A 4 mm spindle in a rubber hardness gauge drives a pinion through a rack and must not turn as it slides 2.8 mm; a pin standing on it, 3,000 a year, runs in a 3.05 mm slot of the movement plate to prevent that. Taken from the spindle's axis, the plate lies between 7.5 and 9 mm, a dial spring passes at 10 mm, and a stop ring round the spindle has a flat seat at 3 mm with a 2.2 mm hole beneath it, above an M2 thread right through the spindle. The same pin has to hold the ring, which stops the spindle when the main spring drives it back, and it can only be fitted from the dial side, through the slot, once the plate is in place.

The pin has to pass through the slot it later runs in, so it can have no head wider than 3.05 mm. It is a plain 3 mm cylinder with a 1.5 mm hexagon socket in its end, turned from 303 stainless bar.

In the slot it has 0.05 mm of play. At 9 mm from the axis that lets the spindle turn by 0.05 / 9 rad, about 0.3°, so the rack stays square to its pinion.

The body is 6 mm long. It starts on the ring's seat and ends level with the plate's upper face, which uses the slot's full depth and stays 1 mm below the dial spring.

Its lower shoulder clamps the ring to the spindle. The M2 shank is 4.7 mm long and ends inside the spindle, 0.3 mm short of the far side. A 1.1 mm relief under the shoulder lets the pin seat fully. The relief is 1.4 mm in diameter.

The model, in OpenSCAD:

```openscad
// Guide pin, thread down. z = 0 is the shoulder that sits on the ring's seat, 3 mm from the spindle's axis;
// AXIS_Z and PLATE_Z are heights above the gauge's back.

$fn = 96;

RELIEF_W = 1.1;
M2 = 2;
M2_PITCH = 0.4;
AXIS_Z = 8;
CASE_H = 16.9;
BACK_T = 2;
RECESS_H = 3.4;
SOCKET_H = 2;
SOCKET_PILOT = 2.5;
RING_D = 7;
RING_SPOT = 0.5;
// the guide pin screws into the spindle and clamps the stop ring
PIN_D = 3;
PIN_THREAD_L = 4.7;
PIN_SOCKET_AF = 1.5;
PLATE_T = 1.5;
PLATE_Z = BACK_T + CASE_H - RECESS_H;
PIN_Z = AXIS_Z + RING_D / 2 - RING_SPOT;
PIN_L = PLATE_Z + PLATE_T - PIN_Z;

eps = 0.01;

// A body of revolution about z, from the (diameter, z) corners of its section.
module turned(corners) {
    rotate_extrude()
        polygon([for (c = corners) [c[0] / 2, c[1]]]);
}

// The diameter of the groove in which a thread runs out.
function relief(d, pitch) = round((d - 1.4 * pitch) * 10) / 10;

// A hexagon socket over its flat-bottomed pilot hole, going in along -z.
module socket(af) {
    translate([0, 0, -SOCKET_H])
        cylinder(r = af / 2 / cos(30), h = SOCKET_H + eps, $fn = 6);
    // turned by half a facet, so that its facets lie along the hexagon's flats
    translate([0, 0, -SOCKET_PILOT])
        rotate([0, 0, 180 / $fn])
            cylinder(d = af, h = SOCKET_PILOT + eps);
}

// The corners of a thread that hangs from a shoulder at z = 0, with its lead and its relief.
function threaded_end(d, pitch, length) =
    let (neck = relief(d, pitch))
    [
        [0, -length],
        [neck, -length],
        [d, (d - neck) / 2 - length],
        [d, -RELIEF_W],
        [neck, -RELIEF_W],
        [neck, 0]
    ];

module pin() {
    difference() {
        turned(concat(
            threaded_end(M2, M2_PITCH, PIN_THREAD_L),
            [[PIN_D, 0], [PIN_D, PIN_L], [0, PIN_L]]
        ));
        translate([0, 0, PIN_L])
            socket(PIN_SOCKET_AF);
    }
}

pin();
```
